We need the left outer skin of an upright laboratory refrigerator. It also gives off the refrigerant's heat: hot 4.76 mm tube is taped to its inside in four upright runs, 130 mm apart, and warms it about 17.5 K above a 30 °C room.

Measure x from the cabinet's middle, y back from its front face, z up from the floor. The outer face lies at x = -297, from y = 0 to 527 and z = 13 to 1,524.

- Base, two floor rails and roof bring flanges up against its inner face.
- The back panel's edge is at x = -295.
- Rigid polyurethane foam, poured once the liner is in, bonds to its inner face, except below z = 65 and beside the compressor bay (y over 345, z under 240).
- In front, a plastic strip starts at x = -272. The door gasket's magnet must grip from x = -289.5 to -279, and a heating tube runs behind that zone at x = -280.

Half the loaded cabinet, about 1,000 N, passes down through this piece. It is wiped with detergent or 70% ethanol. Mass 6 kg at most; 3,000 a year.

The skin must spread heat, hold a magnet and carry 1,000 N, so it is steel: 0.8 mm galvanised sheet, laser-cut, folded twice and powder-coated after the shell is spot-welded.

The blank is about 572 x 1,511 mm, or 0.864 m². At 0.8 mm that is 0.864 x 0.8 x 7.85 = 5.4 kg; 1.2 mm would make it 8.1 kg and break the limit. Strength does not ask for more: 1,000 / (572 x 0.8) = 2.2 MPa. Bare, a flat sheet 527 mm wide would buckle at about 3.6 x 210,000 x (0.8 / 527)² = 1.7 MPa, so the skin needs the foam bonded behind it. With foam moduli of about 6 MPa (E) and 2 MPa (G), it wrinkles only at about 0.5 x (210,000 x 6 x 2)^(1/3) = 68 MPa. The bare patch beside the compressor bay is 182 mm wide and holds to about 15 MPa.

The front flange is 25 mm wide and ends where the plastic strip starts. It covers the whole width of the magnet and hides the heating tube behind it, so the steel that the gasket touches is warmed directly.

The rear flange is 20 mm wide and laps 18 mm over the back panel, which gives the spot welds their room. Both flanges turn inwards, so the outside stays smooth for wiping. There are no holes.

CAD program (build123d, mm):

```python
"""Left side."""

from itertools import pairwise
from build123d import *

SIDE = 297
DEPTH = 527
FOOT = 13
ROOF = 1524
T = 0.8
FLANGE = 25
LAP = 20
MOUTH = SIDE - FLANGE
UP = (0, 0, 1)


def run(plane, sketch, span, mode=Mode.ADD):
    """Extrudes a section between two coordinates of the axis that is square to its plane."""
    axis = Vector([abs(c) for c in plane.z_dir])
    extrude(Pos(axis * min(span)) * plane.location * sketch, abs(span[1] - span[0]), dir=axis, mode=mode)


def fold(plane, points, span, t=T):
    """Sheet bent with an inside radius of one thickness; the metal lies left of the line through the points."""
    line = [Vector(p) for p in points]
    lefts = [Vector(UP).cross(b - a).normalized() for a, b in pairwise(line)]
    other = [p + (m + n) * (t / (1 + m.dot(n))) for p, m, n in zip(line, lefts[:1] + lefts, lefts + lefts[-1:])]
    with BuildSketch() as section:
        Polygon(*line, *other[::-1], align=None)
        for p, q, (m, n) in zip(line[1:], other[1:], pairwise(lefts)):
            for corner, radius in zip((p, q), (2 * t, t) if m.cross(n).Z > 0 else (t, 2 * t)):
                fillet(section.vertices().sort_by_distance(corner)[0], radius)
    run(plane, section.sketch, span)


with BuildPart() as part:
    fold(Plane.XY, [(LAP - SIDE, DEPTH), (-SIDE, DEPTH), (-SIDE, 0), (-MOUTH, 0)], (FOOT, ROOF))

result = part.part
```
